This is the flexible toothed cup that carries a strain wave reducer's output: 39 N m rated, 98 N m peak, 1.8 thousand million bends. We need 10,000 a year.

From the output face, z = 0: the shaft has a 20 mm spigot, eight M6 screws on a 30 mm circle from 0 degrees, and two 4 mm dowels on a 34 mm circle, the first at 22.5 degrees. A bearing 61.341 mm across and 9 mm wide, centred at z = 27, bends the cup by 0.5 mm out and in. It enters already oval, up to 0.3 mm off centre, with 0.5 mm corners.

The fixed ring has 102 teeth, 63.9 mm across the tips, full from z = 23 to 32, with flanks near 25 degrees. The housing bore behind it is 66 mm. End by z = 35.

We own only standard external gear cutters and cannot cut hardened teeth. Greased, sealed.

Endurance decides this part: thin where it bends, thick where it is bolted. The wall is 0.35 mm, sheared by 98,000 / (2π x 30.86² x 0.35) = 47 MPa at peak. The diaphragm thickens to 0.55 mm at the 40 x 3 mm boss, beside which the shear is 69 MPa.

A standard module 0.6, 14.5 degree hob with a large profile shift cuts 100 teeth with flanks near 25 degrees. The tips are 64.5 mm across, for 0.8 mm of engagement, over a 0.61 mm rim. The bent cup flares, so the flanks are eased by 0.3 degrees from the balls to the mouth, and the tips fall by 0.15 mm towards the inner end.

The bore slips over the bearing with 0.02 mm. A lead-in of 0.4 x 1.1 mm accepts the oval 0.4 mm off centre.

42CrMo4 is forged as a thick cup, hobbed at twice its wall, hardened to 43 HRC, shot peened for the tooth roots, and ground thin.

CAD program (build123d, mm):

```python
"""Flexspline. Output face on z = 0. Round, as it is while the wave generator is out."""

from math import atan2, cos, degrees, hypot, pi, radians, sin, tan
from build123d import *

CUP_TEETH = 100
CUP_TIP_D = 64.5
TOOTH_BEVEL = 2  # length of the bevel at the teeth's mouth end
MODULE, PRESSURE_ANGLE, CUP_SHIFT = 0.6, 14.5, 3.4
DEDENDUM, HOB_CORNER, HOB_SIDE = 1.25 * MODULE, 0.2 * MODULE, 0.5 * MODULE  # the hob's rounded corner leaves the foot, and this much of its straight side the head
CUP_ROOT_D = MODULE * (CUP_TEETH + 2 * CUP_SHIFT) - 2 * DEDENDUM
MOUTH_RELIEF = 0.3  # degree off each flank, only from the balls to the mouth, where the bent wall flares
TIP_TAPER = 0.15  # the tips fall this far from the balls to the inner end, and the flanks stay full there
DOWEL_D = 4
BEARING_D = 61.341
BEARING_WIDTH = 9.015
CUP_FIT, CUP_WALL = 0.02, 0.35  # slip fit on the outer race, which twists on its balls to the cup's cone, and the plain wall
CUP_LENGTH, CUP_BORE, CUP_CORNER = 33, BEARING_D + CUP_FIT, 1
BAND_WIDTH, BAND_RAMP, MOUTH_D = 12, 3, 62.8
MOUTH_LEAD, MOUTH_LEAD_LENGTH = 0.4, 1.1  # with the race's chamfer it takes the oval into a round mouth from 0.4 off centre, which is more than the 0.3 that the bearing may be off
BOSS_BORE = 20  # H7 pilot
BOSS_D, BOSS_HEIGHT = 40, 3
DIAPHRAGM_ROOT, DIAPHRAGM_THIN_D, BOSS_FILLET = 0.55, 52, 0.8  # it tapers from its root to the wall's thickness
BOSS_PCD, BOSS_BOLTS, BOSS_BOLT_D = 30, 8, 6.6  # ISO 273 clearance for ISO 4762 M6
BOSS_DOWEL_PCD, BOSS_DOWEL_ANGLE = 34, 22.5
CAM_SEAT = 10
STOP_THICKNESS = 0.5
HUB_PROUD = 5
EDGE = 0.3
HOLE_EDGE = 0.2
BALL_PLANE = STOP_THICKNESS + BEARING_WIDTH / 2 - CAM_SEAT
SET_LENGTH = 37
BALL_LEVEL = round(SET_LENGTH - HUB_PROUD + BALL_PLANE)


def polar(radius, angle):
    return radius * cos(radians(angle)), radius * sin(radians(angle))


def cup_flank(relief=0):
    """Foot and head of the cup's flank, as points (radius, angle from the gap's middle)."""
    rolling, slant = MODULE * CUP_TEETH / 2, radians(PRESSURE_ANGLE)
    centre_x = pi * MODULE / 4 - (DEDENDUM - HOB_CORNER) * tan(slant) - HOB_CORNER / cos(slant) + relief
    centre_y = CUP_ROOT_D / 2 + HOB_CORNER - rolling

    def cut_by(x, y, lean):
        return hypot(y * lean, rolling + y), degrees((x + y * lean) / rolling - atan2(y * lean, rolling + y))

    leans = [(k / 12) ** 1.5 / tan(slant) for k in range(13)]
    on_corner = [(centre_x + HOB_CORNER * lean / hypot(1, lean), centre_y - HOB_CORNER / hypot(1, lean), lean) for lean in leans]
    x, y, lean = on_corner[-1]
    return [cut_by(*point) for point in on_corner], [cut_by(x + up / lean, y + up, lean) for up in (0, HOB_SIDE / 2, HOB_SIDE)]


def cup_gap(z):
    """The section, at a height, of the gap that follows the cup's tooth on +x."""
    foot, head = cup_flank(max(z - BALL_LEVEL, 0) * tan(radians(MOUTH_RELIEF)))
    with BuildSketch() as gap:
        with BuildLine():
            for way in (1, -1):
                Spline(*(polar(r, way * a) for r, a in foot))
                ThreePointArc(*(polar(r, way * a) for r, a in head))
            for r, a in (foot[0], head[-1]):
                CenterArc((0, 0), r, -a, 2 * a)
        make_face()
    return Location((0, 0, z), (0, 0, 180 / CUP_TEETH)) * gap.sketch


def corner(sketch, x, y):
    return sketch.vertices().sort_by_distance((x, y, 0))[0]


def chamfered_hole(d, top, bottom, both=True):
    """A through hole with its upper mouth or both mouths chamfered, as a solid."""
    with BuildPart() as hole:
        with BuildSketch(Plane.XZ):
            lower = [(d / 2 + HOLE_EDGE, bottom), (d / 2, bottom + HOLE_EDGE)] if both else [(d / 2, bottom)]
            Polygon((0, bottom), *lower, (d / 2, top - HOLE_EDGE), (d / 2 + HOLE_EDGE, top), (0, top), align=None)
        revolve(axis=Axis.Z)
    return hole.part


bore, wall, band = CUP_BORE / 2, CUP_BORE / 2 + CUP_WALL, CUP_LENGTH - BAND_WIDTH
sections = [cup_gap(z) for z in (band - BAND_RAMP, BALL_LEVEL, CUP_LENGTH + EDGE)]
with BuildPart() as gap:
    loft(sections, ruled=True)
holes = [(chamfered_hole(d, BOSS_HEIGHT, 0), pcd, count, angle) for d, pcd, count, angle in ((BOSS_BOLT_D, BOSS_PCD, BOSS_BOLTS, 0), (DOWEL_D, BOSS_DOWEL_PCD, 2, BOSS_DOWEL_ANGLE))]
with BuildPart() as cup:
    with BuildSketch(Plane.XZ) as section:
        Polygon((BOSS_BORE / 2, 0), (BOSS_D / 2, 0), (BOSS_D / 2, BOSS_HEIGHT - DIAPHRAGM_ROOT), (DIAPHRAGM_THIN_D / 2, BOSS_HEIGHT - CUP_WALL), (wall, BOSS_HEIGHT - CUP_WALL),
                (wall, band - BAND_RAMP), (CUP_TIP_D / 2 - TIP_TAPER, band), (CUP_TIP_D / 2, BALL_LEVEL), (CUP_TIP_D / 2, CUP_LENGTH - TOOTH_BEVEL), (MOUTH_D / 2, CUP_LENGTH),
                (bore + MOUTH_LEAD, CUP_LENGTH), (bore, CUP_LENGTH - MOUTH_LEAD_LENGTH), (bore, BOSS_HEIGHT), (BOSS_BORE / 2, BOSS_HEIGHT), align=None)
        fillet(corner(section, BOSS_D / 2, BOSS_HEIGHT - DIAPHRAGM_ROOT), BOSS_FILLET)
        fillet(corner(section, wall, BOSS_HEIGHT - CUP_WALL), CUP_CORNER + CUP_WALL)
        fillet(corner(section, bore, BOSS_HEIGHT), CUP_CORNER)
        chamfer([corner(section, BOSS_D / 2, 0), *section.vertices().group_by(Axis.X)[0]], EDGE)
    revolve(axis=Axis.Z)
    for hole, pcd, count, angle in holes:
        with PolarLocations(pcd / 2, count, angle):
            add(hole, mode=Mode.SUBTRACT)
    with PolarLocations(0, CUP_TEETH):
        add(gap.part, mode=Mode.SUBTRACT)

result = cup.part
```
